A circuit board hangs level under the tail of an actuator. Two tall items on its underside need protection from knocks: a radio stop receiver and the battery's plug.

Datum: on the board's underside, midway between two M3 screws at y = ±13 that hold the board to the block above; x runs forward, depth down. The same screws are available to you, with 10 mm length, and need at least 6 mm in the block behind the 1.6 mm board.
- Receiver: 13 x 13 mm, centred at x = 27, y = 3, 26 mm deep. Radio must pass.
- Battery plug: 5.2 mm along x, 10.2 mm across, centred at x = 13, 24 mm deep. Its lead leaves downward, and it must unplug with the cover on.
- Solder pins project under the board.
- Other plugs begin 17 mm to the right of centre and at x = 52.

Eighteen a year, handled by a crew indoors.

The cover must let radio through, so it can't be metal. For eighteen pieces I print it in PA12, which survives knocks.

It is a tub with 2 mm walls, open at the top, 26 mm wide and about 38 mm deep below the board. Inside it is 22 mm wide, which leaves 1.5 mm beside the off-centre receiver. The floor slopes up toward the front, where it still clears the receiver by more than 3 mm. The lower corners are rounded to 3 mm. The rim stops 4 mm below the board, clear of the solder pins.

Both screws lie behind the tub, so it hangs from one end. A pair of ears, 2 mm thick, spans them, which leaves the screws 6.4 mm of thread. A 17 mm wide gusset joins the ears to the rear wall, because the rim stops short of them.

At the tub's lower rear corner a 7.2 x 12.2 mm opening lets the battery's plug through, with 1 mm to spare all round. It doesn't let fingers in, though, and the plug ends 10 to 14 mm inside it: a bare plug can only be dragged out by its lead, which doesn't meet the brief. So when the cover is fitted, the plug gets a pull loop: 95 mm of woven tape, 8 mm wide and 0.3 mm thick, glued 8 mm up both broad faces of its lower end and hanging 25 mm out of the opening. By this loop the crew unplugs it with the cover on. Between the tape and the opening's edge, 0.7 mm is left in front and behind. A stiff grip would carry knocks to the plug; soft tape doesn't. Tape can't push, though, so to plug in again the crew must take the cover off.

CAD program (CadQuery, mm):

```python
"""Tail pod. Hangs on the board's rear screws, and covers the stop receiver and the battery's plug.

The origin lies 39 behind and 28.6 above the brief's datum; x runs forward, y to the left, z up.
"""

import cadquery as cq

CLEAR = {3: 3.4, 4: 4.5}
AXIS_DROP = 17  # the middle of the block above the board lies so far under the origin
TAIL_H = 20
BLOCK_HOLES = [(39, 13), (39, -13)]
BOARD_T = 1.6
BOARD_TOP = -AXIS_DROP - TAIL_H / 2
BOARD_Z = BOARD_TOP - BOARD_T
POWER_PLUG = (52, 0)
POD_W, POD_WALL, POD_TOP, POD_EAR_D, POD_EAR_T = 26, 2, BOARD_Z - 4, 9, 2  # its rim stays clear of the board's pins
POD = [(47, POD_TOP), (43, -53), (51, -67), (80, -58), (77, POD_TOP)]
CONNECTORS = {"Battery plug": (10.2, 5.2, 24), "Power plug": (7.9, 8.5, 16.5), "Encoder plug": (13.9, 4.5, 8), "Sensor plug": (7.9, 4.5, 8)}

(ear_x, ear_y), (plug_l, plug_w, plug_h) = BLOCK_HOLES[0], CONNECTORS["Battery plug"]
pod = (
    cq.Workplane("XZ")
    .polyline(POD)
    .close()
    .extrude(POD_W / 2, both=True)
    .edges("|Y and (not >Z)")
    .fillet(POD_WALL + 1)
    .faces(">Z")
    .shell(-POD_WALL)
)
ears = (
    cq.Workplane("XY", origin=(0, 0, BOARD_Z))
    .moveTo(ear_x, 0)
    .slot2D(2 * ear_y + POD_EAR_D, POD_EAR_D, 90)
    .pushPoints(BLOCK_HOLES)
    .circle(CLEAR[3] / 2)
    .extrude(-POD_EAR_T)
)
gusset = (
    cq.Workplane("XZ")
    .polyline([(ear_x, BOARD_Z), (POD[0][0] - POD_WALL, POD_TOP - 12), POD[0], (POD[0][0], BOARD_Z)])
    .close()
    .extrude(ear_y - POD_EAR_D / 2, both=True)
)
# the battery's plug passes here, with a pull loop of 0.3 tape on its broad faces
plug_opening = (
    cq.Workplane("XY", origin=(*POWER_PLUG, BOARD_Z - plug_h))
    .rect(plug_w + 2, plug_l + 2)
    .extrude(-plug_h)
    .edges("|Z")
    .fillet(1)
)

result = pod.union(ears).union(gusset).cut(plug_opening)
```
